A paint robot's wrist bends in two gimbals, 72 mm apart, and this is the first one's ring. Origin at its centre, x toward the second gimbal, z up.

Inside it a cup with faces at y = ±27 swings on 6 mm pins along y; a horn on the cup sweeps a radius of 30.6 mm above. Outside, two lugs of the wrist's middle piece, with faces at z = 38 and z = −32, turn on 6 mm pins along z. Every pivot has a bush flange 1 mm thick.

When this ring turns about z, up to 44° either way, the second gimbal's ring must turn by the same angle the other way and pass on 25 N m. Two push-rod heads, 16.4 mm wide and 13.2 mm high, work at y = ±22.5, z = −38. 300 a year.

Equal and opposite turning between two centres 72 mm apart is what a pair of equal gears does. So the ring carries a toothed sector on top: module 1, 72 teeth to the full circle, pitch radius 36 mm. It spans about 54° each way, enough for 44°. The teeth stand a quarter pitch off centre, so a second ring with the same sector meshes with it.

The tooth force is 25 / 0.036 = 694 N. On a 6 mm face that makes about 270 MPa at the root, hence 42CrMo4. The ring is milled, reamed for its pressed-in pins, and hobbed. The teeth are thinned by only 0.01 mm for backlash, which is finer than hobbing holds, so the two rings' sectors are then lapped together and kept as a pair.

It is 12 mm wide with bars of 6 mm. Inside it stands at y = ±28 and z = 31, clear of cup and horn. The lower half is drawn in to z = −21 beside the keel, where the rod heads pass; the bar is 4.5 mm thick there.

The part in CadQuery (millimetres):

```python
"""First ring. Its lower half is drawn in, to let the push rods by."""

import math
import cadquery as cq

PRESS = 0.02
LAPPED = 0.01
PIVOT = 6
RING_SIDE, RING_TOP, RING_KEEL, RING_BAR, RING_WIDTH = 28, 31, 25, 6, 12  # the first three to the inside
SECTOR_MODULE, SECTOR_TEETH = 1, 72


def outline(corners):
    """A sketch through corners (u, v) or (u, v, radius)."""
    points = [c[:2] for c in corners]
    sketch = cq.Sketch().polygon(points + points[:1])
    for u, v, radius in (c for c in corners if len(c) == 3):
        sketch = sketch.vertices(cq.selectors.NearestToPointSelector((u, v, 0))).fillet(radius).reset()
    return sketch


def mirrored(corners, k=0):
    """Half an outline, and its mirror image in u (k = 0) or v (k = 1)."""
    return corners + [(*c[:k], -c[k], *c[k + 1:]) for c in corners[::-1]]


def gear_outline(workplane, module, teeth, backlash):
    """Involute teeth of 20 degrees, with a tooth on +x."""
    pitch, angle = module * teeth / 2, math.radians(20)
    base, root, tip = pitch * math.cos(angle), pitch - 1.25 * module, pitch + module

    def involute(a):
        return math.tan(a) - a

    def half(r):
        return (math.pi * module / 2 - backlash) / (2 * pitch) + involute(angle) - involute(math.acos(base / r))

    def p(r, side, n):
        a = 2 * math.pi * n / teeth + side * half(r)
        return (r * math.cos(a), r * math.sin(a))

    wire = workplane.moveTo(*p(root, -1, 0))
    for n in range(teeth):
        wire = (
            wire.threePointArc(p(pitch, -1, n), p(tip, -1, n))
            .threePointArc(p(tip, 0, n), p(tip, 1, n))
            .threePointArc(p(pitch, 1, n), p(root, 1, n))
            .lineTo(*p(root, -1, n + 1))
        )
    return wire.close()


RING_OUTSIDE = [(RING_SIDE + RING_BAR, 21), (18, RING_TOP + RING_BAR)]
RING_INSIDE = [(RING_SIDE, 19, 6), (16.5, RING_TOP, 6)]
SECTOR_EDGE = [(RING_WIDTH / 2, 24.5), (12, 24.5, 5), (27, 33), (40, 33)]
outside = [(7, -RING_KEEL - RING_BAR), (15, -21, 6), (RING_SIDE + 1, -21), (RING_SIDE + RING_BAR, -16)]
inside = [(6, -RING_KEEL, 6), (12, -16.5, 3), (RING_SIDE, -16.5, 5.2)]

bar = cq.Workplane("XY", origin=(0, 0, RING_TOP))
sector = (
    gear_outline(bar, SECTOR_MODULE, SECTOR_TEETH, LAPPED)
    .extrude(RING_BAR)
    .rotate((0, 0, 0), (0, 0, 1), 90 / SECTOR_TEETH)
    .intersect(
        cq.Workplane("XY", origin=(0, 0, RING_TOP))
        .placeSketch(outline(mirrored(SECTOR_EDGE, 1)))
        .extrude(RING_BAR)
    )
)

ring = (
    cq.Workplane("YZ")
    .placeSketch(outline(mirrored(outside + RING_OUTSIDE)))
    .extrude(RING_WIDTH / 2, both=True)
    .cut(
        cq.Workplane("YZ")
        .placeSketch(outline(mirrored(inside + RING_INSIDE)))
        .extrude(RING_WIDTH / 2, both=True)
    )
    .union(sector)
)
for plane in ("XY", "XZ"):
    ring = ring.cut(cq.Workplane(plane).circle((PIVOT - PRESS) / 2).extrude(40, both=True))

result = ring
```
